- Closes the top of a lift-out filter and the well it stands in, so that the pump cannot draw unfiltered water past it. It is also what the owner lifts the filter by.
- Datum: the top face of the deck round the well.
- Well: 54.7 × 267 mm, corners R5.
- Filter: 258 mm long; with its two side panels 23.8 mm wide at deck level and 21.9 mm at its top, 11 mm above. The panels unhook by sliding upward 14 mm, which the cap must prevent.
- Each end of the filter has a ledge 8 mm wide and 2.2 mm proud, its underside 19 mm below the deck and its top sloped.
- Ribs of the closed lid come down to 25.8 mm above the deck.
- Lifted load: filter with 0.5 kg of wet debris.
- Opened by wet hands, without tools; 40,000 a year.

One PP moulding does the closing, latching and lifting; PP bends often without cracking and resists chlorine.

A hood fits over the filter's top and keeps the panels from sliding off their hooks. Round it a flange of 57.6 × 270.2 mm, 2.4 mm thick, lies on the deck and overlaps the well by about 1.4 mm. The pump's suction pulls it down onto its seat, and the hood must not stop it short. The filter stands 11 mm above the deck: in a room just as deep, a filter that sits 0.3 mm high holds the flange 0.3 mm off the deck, and unfiltered water passes all round. The room is therefore 11.8 mm deep, under a roof of 1.6 mm. Its sides lean by 5°, as the panels do: panels that are 0.1 mm too wide for it on each side hold the flange up by 0.1 / tan 5° = 1.1 mm. So they have 0.4 mm of play on each side, where 0.1 mm would be too little. They can rise by about 1 mm of the 14 mm that unhook them.

That play also opens a way for dirty water, out of the filter through a slot of 1.3 mm between the panels' tops and down past them. The panels' designer is asked to bring each panel's top edge 0.6 mm further in, which leaves a slot of 0.1 mm at rest. While the pump runs, the water in the filter presses the panels' tops outward against the hood, by up to 0.4 mm each. At mid-length the slot then grows to 0.1 + 2 × 0.4 = 0.9 mm, but there the panels themselves shut the way down. Toward the ends, where their hooks hold them back, some dirty water can still pass.

At each end a loop 15 mm wide and 1.9 mm thick reaches down and snaps over the ledge, with a hold of about 1.7 mm. To pass it, the loop bends that far over some 19 mm, a strain of 1.5 × 1.9 × 1.7 / 19² = 1.3%, which PP takes repeatedly. Fingers must also get it off again, but the loop's foot stands only 0.5 mm off the filter's end, and no wet fingertip gets in between. The well leaves only 2.5 mm to turn the foot outward, too little for a finger. The strip under the loop's window is therefore 48 mm wide: the filter is 28 mm wide there, so the strip's ends stand 10 mm past its sides, where a fingertip fits behind each of them and pushes the loop outward. They still clear the well's rounded corners by 1.9 mm.

The grip is a fin 90 mm long that stands 11.6 mm above the hood. It ends 0.8 mm under the lid's ribs, so the closed lid keeps the filter from floating up.

CAD program (CadQuery, mm):

```python
"""Filter cap. The origin lies 173 under the deck's top face, below the middle of the well. Its flange lies on the deck and shuts the filter's well. A sprung loop at each end catches 1.7 deep under the filter's ledge, and is pulled outward to take the cap off for emptying."""

import math
import cadquery as cq

DRAFT = 0.7
DECK_Z = 173
FILTER_Y = 129
FILTER_Z = (30, 184)
FILTER_HALF = 22
FILTER_LEAN = 5
FILTER_WALL = 2.4
PANEL_T = 2.2
HOOD_PLAY = (0.4, 0.8)  # beside each panel and above the filter, so that the flange always reaches the deck
LATCH_Z = 154
LATCH_W = 8
LATCH_PULL = 48  # width of the strip under a loop's window; fingertips push its ends outward
FILTER_WELL, FILTER_FLANGE, FILTER_GRIP = (27.2, 133.5), 1.6, (45, 198)  # half sizes of the deck's opening; the cap's overlap; (y, z)


def tan(angle):
    return math.tan(math.radians(angle))


def trapezoid(plane, low, high, depth):
    """A symmetrical prism with the half widths and heights low and high, reaching depth to both sides of the plane."""
    points = [low, high, (-high[0], high[1]), (-low[0], low[1])]
    return cq.Workplane(plane).polyline(points).close().extrude(depth, both=True)


def rounded(x, y, r, start, end):
    """A drafted block with half sizes x and y and rounded corners."""
    base = cq.Workplane("XY", origin=(0, 0, start)).sketch().rect(2 * x, 2 * y).vertices().fillet(r).finalize()
    return base.extrude(end - start, taper=DRAFT)


def filter_half(z):
    return FILTER_HALF - (z - FILTER_Z[0] - FILTER_WALL) * tan(FILTER_LEAN)


def loop_outline(out):
    """The rear loop's outline, narrowed by the draft at a distance out from the filter's end."""
    d = out * tan(DRAFT)
    neck, half = LATCH_W / 2 + 3.5 - d, LATCH_PULL / 2 - d
    upper, lower = LATCH_Z - d, LATCH_Z - 5 + d
    inner, r = 1.5 + d, 2 - d
    return (
        cq.Workplane("XZ", origin=(0, -FILTER_Y - out, 0))
        .moveTo(neck, hem + 1)
        .lineTo(neck, upper + inner)
        .tangentArcPoint((inner, -inner))
        .lineTo(half - r, upper)
        .tangentArcPoint((r, -r))
        .lineTo(half, lower + r)
        .tangentArcPoint((-r, -r))
        .lineTo(r - half, lower)
        .tangentArcPoint((-r, r))
        .lineTo(-half, upper - r)
        .tangentArcPoint((r, r))
        .lineTo(-neck - inner, upper)
        .tangentArcPoint((inner, inner))
        .lineTo(-neck, hem + 1)
        .close()
        .val()
    )


def latch_window():
    width, height, spread = LATCH_W + 0.6, 8.15, 2 * 4 * tan(DRAFT)
    return (
        cq.Workplane("XZ", origin=(0, -FILTER_Y, LATCH_Z - 0.15 + height / 2))
        .rect(width, height)
        .workplane(offset=4)
        .rect(width + spread, height + spread)
        .loft(ruled=True)
    )


top, hem, end = FILTER_Z[1], DECK_Z, FILTER_Y + 0.2
room = [(filter_half(z) + PANEL_T + HOOD_PLAY[0], z) for z in (hem, top + HOOD_PLAY[1])]

# hood over the filter, with leaning ends
hood = (
    trapezoid("XZ", (room[0][0] + 2.2, hem), (room[1][0] + 2, top + FILTER_WALL), end + 3)
    .edges("|Y and >Z")
    .fillet(1.5)
    .intersect(trapezoid("YZ", (end + 2.2, hem), (end + 2.2 - (top + 5 - hem) * tan(DRAFT), top + 5), 30))
)
flange = rounded(FILTER_WELL[0] + FILTER_FLANGE, FILTER_WELL[1] + FILTER_FLANGE, 0.5 + FILTER_FLANGE, hem, hem + FILTER_WALL)
hollow = trapezoid("XZ", room[0], room[1], end + 1).intersect(
    trapezoid("YZ", (end + 0.1, hem), (end + 0.1 - (top + 5 - hem) * tan(0.5), top + 5), 30)
)
grip = rounded(1.3, FILTER_GRIP[0], 1, top + 1, FILTER_GRIP[1])

# sprung loop at the rear, mirrored to the front
tip = LATCH_Z - 7
lean = (hem - tip) * tan(0.5)
latch = (
    cq.Workplane("YZ")
    .polyline([(-end - 0.1, hem), (-end - 2, hem), (-end - 2 + lean, tip), (-end - 0.1 - lean, tip)])
    .close()
    .extrude(30, both=True)
    .intersect(cq.Workplane(obj=cq.Solid.makeLoft([loop_outline(0), loop_outline(4)], True)))
    .cut(latch_window())
)

result = hood.union(flange).cut(hollow).union(grip).union(latch).union(latch.mirror("XZ"))
```
